A robot's wrist turns a tool block through 90 degrees between two side cheeks, driven by an air cylinder. Both end positions must be adjustable and solid. Design the member that holds the stops. Datum: the block's pivot, z up, y to the rear.

- The cheeks are 54 mm apart and 10 mm thick; the part may also tie them together.
- The block meets its stops midway between the cheeks: at y = 16, z = 14 in one position and at y = -16, z = 23 in the other, there on the floor of a slot 20.4 mm wide.
- While turning, the block rises to z = 47.
- The cylinder's rod end passes in front, from y = -25 forward.
- The cylinder presses on either stop with up to 2,200 N, at the highest air pressure of 0.8 MPa. Its own cushions do the braking.
- Adjustment with ordinary spanners.
- 300 a year.

A bar across the cheeks, with its underside at z = 49, clears the turning block by 2 mm. Two M8 screws pass down through it at y = 16 and -16, and lock nuts hold them once the angles are set.

The bar is 54 x 46 x 12 mm. Its front edge at y = -23 stays behind the rod end. With 2,200 N in the middle of the 54 mm span, bending is at most 30 Nm. At the section weakened by both screw holes the modulus is 720 mm³, which gives 41 MPa, low for 6061-T6. The 12 mm thickness also gives each M8 one and a half diameters of thread.

Each end has two M5 threads, 20 mm apart, for screws through the cheeks, so the bar ties them together near the pivot. It is milled from plate, which makes the ends square to length, and anodised black.

The model, in CadQuery:

```python
"""Stop bar. Ties the cheeks together and holds the two stop screws that set the ends of the flip; the cylinder's cushions brake it."""

import cadquery as cq

PITCH = {3: 0.5, 4: 0.7, 5: 0.8, 6: 1, 8: 1.25, 10: 1.5, 12: 1.75}
HEAD_W = 54
STOP_BAR_Z = 49
STOP_BAR_T = 12
STOP_BAR_SCREWS = [(-10, 0), (10, 0)]  # (y, z) from the middle of the end face
FLIP_STOPS = [(0, 16), (0, -16)]  # tool down, tool to the mould


def tapped(body, side, points, size, depth):
    """Blind threads; the core hole goes three pitches deeper."""
    pitch = PITCH[size]
    end = cq.Workplane("YZ", origin=(side * HEAD_W / 2, 0, STOP_BAR_Z + STOP_BAR_T / 2))
    thread = end.pushPoints(points).circle(size / 2).extrude(-side * depth)
    core = end.pushPoints(points).circle(round(size - pitch, 1) / 2).extrude(-side * (depth + 3 * pitch))
    return body.cut(thread).cut(core)


bar = (
    cq.Workplane("XY", origin=(0, 0, STOP_BAR_Z))
    .box(HEAD_W, 46, STOP_BAR_T, centered=(True, True, False))
    .edges("|Z")
    .fillet(1)
    .faces(">Z")
    .workplane(origin=(0, 0, 0))
    .pushPoints(FLIP_STOPS)
    .hole(8)
)
for side in (-1, 1):
    bar = tapped(bar, side, STOP_BAR_SCREWS, 5, 13)

result = bar
```
